Design the post that joins a dual-arm robot's base plate to its shoulder block, 371 mm above. Heights are from the plate's top, and x, y from the post's axis.

At both ends, six M6 screws come in at x -20, 0, 20 and y ±35. They enter 16.5 mm at the foot and 11 mm at the top. Two 5 mm dowels at (±35, 0) locate each joint. Thin body shells are held by one M4 screw in the middle of the front face at 269 mm, and one in each flank at 307 mm. Each arm's leads and a 4 mm hose enter through a flank at 95 mm and leave at the top; the grommets suit a 25 mm hole.

The arms bend the post forward with 150 N m. Their hands are 950 mm ahead and may sag 0.5 mm from this post. Sixty a year, indoors.

Stiffness decides this part, not strength, and the cables want a hollow middle. Stock 6063 square tube, 80 x 80 x 10 mm, gives both with no welding.

Its second moment is (80⁴ - 60⁴) / 12 = 2.33 million mm⁴. Under 150 N m the stress is about 2.6 MPa, and the top tilts 0.00035 rad, or 0.3 mm at the hands, leaving the cable ports out of account.

The tube is sawn, and both ends are milled to 371 mm, since their squareness sets the shoulders' level. The 10 mm wall takes the end screws directly: an M6 thread on its middle line keeps 2 mm of metal each side. Threads are 20 mm deep at the foot and 15 mm at the top. The dowels are pressed 6 mm deep into the front and rear walls, clear of the screws in the flanks. The shell screws are tapped through the wall, and a 25 mm port goes through each flank.

The part in CadQuery (millimetres):

```python
"""Column. Its axis lies at x = 20, and its foot, on the plate's top, at z = 15. Its front looks to -x."""

import cadquery as cq

SHOULDER_Z = 430
PITCH = {2: 0.4, 2.5: 0.45, 3: 0.5, 4: 0.7, 5: 0.8, 6: 1, 8: 1.25}
TAP_DRILL = {2.5: 2.05, 3: 2.5, 4: 3.3, 5: 4.2, 6: 5, 8: 6.8}
PRESS = 0.02
PLATE_T = 15
CHEST_SCREWS = (284, 440)
NECK_BACK_SCREW_Z = 322
COLUMN_X, COLUMN_W, COLUMN_WALL, COLUMN_BOLT_STEP, COLUMN_DOWEL, COLUMN_PORT = 20, 80, 10, 20, 5, (25, 110)  # stock square tube 80 x 80 x 10
BLOCK_H = 88
BLOCK_Z = SHOULDER_Z - BLOCK_H / 2


def blind_holes(z, spots, d, depth, core, drilled):
    """A blind hole is drilled deeper than it is tapped or reamed. Negative depths run down."""
    return (
        cq.Workplane("XY", origin=(0, 0, z))
        .pushPoints(spots).circle(d / 2).extrude(depth)
        .pushPoints(spots).circle(core / 2).extrude(drilled)
    )


COLUMN_SPOTS = [(COLUMN_X + k * COLUMN_BOLT_STEP, way * (COLUMN_W - COLUMN_WALL) / 2) for k in (-1, 0, 1) for way in (-1, 1)]
COLUMN_DOWELS = [(COLUMN_X + way * (COLUMN_W - COLUMN_WALL) / 2, 0) for way in (-1, 1)]

column = (
    cq.Workplane("XY", origin=(COLUMN_X, 0, PLATE_T))
    .rect(COLUMN_W, COLUMN_W)
    .rect(COLUMN_W - 2 * COLUMN_WALL, COLUMN_W - 2 * COLUMN_WALL)
    .extrude(BLOCK_Z - PLATE_T)
)

# M6 threads and dowel holes in the top and the foot
dowel_d = COLUMN_DOWEL - PRESS
for z, way, tap_depth in ((BLOCK_Z, -1, 15), (PLATE_T, 1, 20)):
    column = column.cut(blind_holes(z, COLUMN_SPOTS, 6, way * tap_depth, TAP_DRILL[6], way * (tap_depth + 3 * PITCH[6])))
    column = column.cut(blind_holes(z, COLUMN_DOWELS, dowel_d, way * 6, round(dowel_d - 0.2, 1), way * 6.6))

# M4 thread in the front
front = cq.Workplane("YZ", origin=(COLUMN_X - COLUMN_W / 2, 0, CHEST_SCREWS[0])).circle(4 / 2).extrude(COLUMN_WALL)

# M4 threads and ports through both flanks
flanks = (
    cq.Workplane("XZ", origin=(COLUMN_X, 0, 0))
    .moveTo(0, NECK_BACK_SCREW_Z).circle(4 / 2)
    .moveTo(0, COLUMN_PORT[1]).circle(COLUMN_PORT[0] / 2)
    .extrude(COLUMN_W, both=True)
)

result = column.cut(front).cut(flanks)
```
